When someone steers the stacker by hand, its brake may be off only while the tiller is lowered by 35° to 75°. An inductive sensor decides that, and it needs a target on the tiller arm.

Datum is the tiller's pivot. Angles run from the arm's upward direction over its front side.

- Sensor: M12, fixed, face 50 mm from the pivot and pointing at it, set for a 2 mm gap. It stands at 150° when the arm is upright and at 235° when it is fully down, 85° lower.
- Arm: steel tube, 50 mm deep and 90 mm wide, 3 mm wall. It ends square, 30 mm below the pivot.
- The sensor's plane lies 22 mm right of the arm's middle. The middle 20 mm must stay free for a cable.

It carries no load. 120 a year.

Drops of 35° and 75° put the sensor at 185° and 225° on the arm. The target is therefore a 40° arc at 48 mm radius, which leaves the 2 mm gap.

Its first end runs radially, so that the signal changes cleanly as the tiller comes down. From there a strip 3 mm high goes forward along the tube's square end. The cam thus meets both the front and the rear wall, and is welded to each. The strip's corner passes 41 mm from the pivot, about 9 mm from the sensor, too far to be seen.

The plate is 12 mm thick, not for strength but to cover the sensor's Ø12 face. In the sensor's plane it spans 16 to 28 mm from the arm's middle, clear of the cable. Mild steel is a good inductive target and welds to the tube. Laser cutting holds the arc closely enough, and paint follows welding.

The part in CadQuery (millimetres):

```python
"""Brake cam. Welded across the arm's tail; its y runs along the arm."""

import math
import cadquery as cq


def sin(degrees):
    return math.sin(math.radians(degrees))


def cos(degrees):
    return math.cos(math.radians(degrees))


def tan(degrees):
    return math.tan(math.radians(degrees))


ARM_D = 50
ARM_TAIL = 30
ARM_RUNS = [(200, -20), (234, 19), (75, 8)]  # length, and lean toward the mast
CAM_R = 48
CAM_T = 12
DRIVE_ZONE = (35, 75)
BRAKE_SWITCH_TURN = 130

near, middle, far = (BRAKE_SWITCH_TURN + drop - ARM_RUNS[0][1] for drop in (DRIVE_ZONE[0], sum(DRIVE_ZONE) / 2, DRIVE_ZONE[1]))
rim = [(CAM_R * sin(a), CAM_R * cos(a)) for a in (near, middle, far)]

result = (
    cq.Workplane("XY")
    .moveTo(*rim[2])
    .lineTo(-ARM_D / 2, -ARM_TAIL)
    .lineTo(ARM_D / 2, -ARM_TAIL)
    .lineTo(ARM_D / 2, -ARM_TAIL - 3)
    .lineTo((-ARM_TAIL - 3) * tan(near), -ARM_TAIL - 3)
    .lineTo(*rim[0])
    .threePointArc(rim[1], rim[2])
    .close()
    .extrude(CAM_T)
)
```
